Four blade arms have to be joined to a hub at the centre of a drone's rotor, each at right angles to the next. From the shaft's axis, the hub offers an 11 mm pilot 2.25 mm long, four M2 threads on a 19 mm circle and two 2 mm dowels on the same circle midway between threads; each arm is 15 mm wide and 2.5 mm thick, starts at 32 mm, lies flat against the side away from the hub, and has 2 mm dowel holes at 36 and 52.5 mm and an M2 hole at 45 mm. At 1,470 rpm each arm pulls outward with about 45 N, arms get broken and are replaced singly, and 40 centre pieces are needed a year.

A flat plate is enough, routed from 2.5 mm phenolic laminate, which is light and needs no finish. Its four limbs match the arms' 15 mm width and end at 56 mm, which leaves 2.5 mm of material outside the last dowel hole. Across the arm's screw hole 12.8 × 2.5 mm remains, so 45 N gives only 1.4 MPa of tension. The arm pulls 2.5 mm off the plate's middle, though, which also bends the limb: at most 45 × 2.5 = 113 N mm on a section modulus of 12.8 × 2.5² / 6 = 13.3 mm³, or 8.4 MPa more. The total of about 10 MPa is a tenth of the laminate's bending strength of roughly 100 MPa. Radii of 18 mm between the limbs stiffen the roots.

Position comes from dowels, and the screws only clamp. The arm dowels are a press fit here, in 1.98 mm holes, and stand up to receive the arms, so a new arm drops into the place of the old one. The two hub dowels are pressed into the hub, so their holes here are 2.02 mm. The 11.1 mm centre hole fits over the pilot. The plate is the same on all four limbs and so starts out nearly balanced.

The model, in CadQuery:

```python
"""Spider cross."""

from math import cos, radians, sin
import cadquery as cq

SIDES = (-1, 1)
M2_CLEAR = 2.2
DOWEL_TIGHT = 1.98
DOWEL_FREE = 2.02
CUTTER_R = 1.5  # rounds the outer corners of the limbs
BLADES = 4
SPIDER_T, CROSS_R, CROSS_FILLET, ARM_W = 2.5, 56, 18, 15
ARM_SCREW_R = 45
ARM_DOWEL_R = (36, 52.5)
HUB_PILOT_D = 11
HUB_PCD = 19


def polar(radius, angle):
    return (radius * cos(radians(angle)), radius * sin(radians(angle)))


HUB_SCREWS = [polar(HUB_PCD / 2, 45 + 90 * k) for k in range(4)]
HUB_DOWELS = [(0, s * HUB_PCD / 2) for s in SIDES]

cross = (
    cq.Workplane("XY")
    .rect(2 * CROSS_R, ARM_W)
    .extrude(SPIDER_T)
    .union(cq.Workplane("XY").rect(ARM_W, 2 * CROSS_R).extrude(SPIDER_T))
)
cross = cross.edges(
    cq.selectors.BoxSelector((-ARM_W, -ARM_W, 0), (ARM_W, ARM_W, SPIDER_T))
).fillet(CROSS_FILLET)
cross = cross.faces("<X or >X or <Y or >Y").edges("|Z").fillet(CUTTER_R)

result = (
    cross.faces(">Z")
    .workplane(origin=(0, 0, 0))
    .hole(HUB_PILOT_D + 0.1)
    .pushPoints(HUB_SCREWS + [polar(ARM_SCREW_R, 90 * k) for k in range(BLADES)])
    .hole(M2_CLEAR)
    .pushPoints(HUB_DOWELS)
    .hole(DOWEL_FREE)
    .pushPoints([polar(r, 90 * k) for r in ARM_DOWEL_R for k in range(BLADES)])
    .hole(DOWEL_TIGHT)
)
```
